The cone rolls a 45° flare on copper tube by circling 1.2 mm off the feed axis inside a 90° countersink. Flares go up to 24 mm across, and the smallest tube is 6.35 mm outside. Up to 1,400 N pushes it down.

Heights are from the cone's back. A needle thrust cage, 21 mm across and 2 mm thick, lies on it, then a 2.75 mm race. The stem runs directly on the needles of two bearings with 8 mm bores, at 5.25 to 15.25 mm and 18.25 to 26.25 mm; the hole's floor is at 26.75 mm. A fixed 2 mm pin crosses at 16.75 mm, its axis 4.5 mm from the cone's, and must keep the cone from falling out while letting it turn. 4,000 are needed each year.

Tube, thrust needles and radial needles all run directly on this piece, so every working surface must be hard. I use 100Cr6, hardened through and ground on cone, back and stem.

The cone is 90° included and 22 mm across. With the 1.2 mm offset it sweeps 24.4 mm, enough for the 24 mm flare. A 1 mm cylindrical land backs the edge, and the tip is blunted to a 1 mm flat.

The stem is 7.99 mm in diameter and 26 mm long, so it passes through nearly all of the upper bearing and stays 0.75 mm off the hole's floor.

A round groove of 1.25 mm radius takes the retaining pin. The pin sits about 0.5 mm inside the stem's surface, so the cone cannot drop, and 0.25 mm clear of the groove, so it turns freely. The stem has a shallow undercut at the back, where the grinding wheel runs out.

The part in CadQuery (millimetres):

```python
"""Cone. The origin is the cone's back."""

import cadquery as cq

EDGE = 0.5
CONE_D = 22
CONE_LAND = 1
CONE_TIP = 0.5
CONE_H = CONE_D / 2 + CONE_LAND
STEM_D, STEM_L = 7.99, 26
CAGE_H = 2
RACE_H = 2.75
NEEDLE_H = 10
NEEDLE_SUNK, NEEDLE_GAP = 0.5, 3
RETAINER_R = 4.5
RETAINER_GROOVE = 2.5
RETAINER_Z = NEEDLE_SUNK + NEEDLE_H + NEEDLE_GAP / 2
UNDERCUT_W, UNDERCUT = 1, 0.3  # run-out for the grinding wheel
STEM_GROOVE_Z = CAGE_H + RACE_H + RETAINER_Z

r, stem = CONE_D / 2, STEM_D / 2
groove = (
    cq.Workplane("XZ")
    .moveTo(RETAINER_R, STEM_GROOVE_Z)
    .circle(RETAINER_GROOVE / 2)
    .revolve(360, (0, 0, 0), (0, 1, 0))
)
cone = (
    cq.Workplane("XZ")
    .polyline([
        (0, CONE_TIP - CONE_H),
        (CONE_TIP, CONE_TIP - CONE_H),
        (r, -CONE_LAND),
        (r, 0),
        (stem - UNDERCUT, 0),
        (stem - UNDERCUT, UNDERCUT_W),
        (stem, UNDERCUT_W),
        (stem, STEM_L - EDGE),
        (stem - EDGE, STEM_L),
        (0, STEM_L),
    ])
    .close()
    .revolve(360, (0, 0, 0), (0, 1, 0))
    .cut(groove)
)

result = cone
```
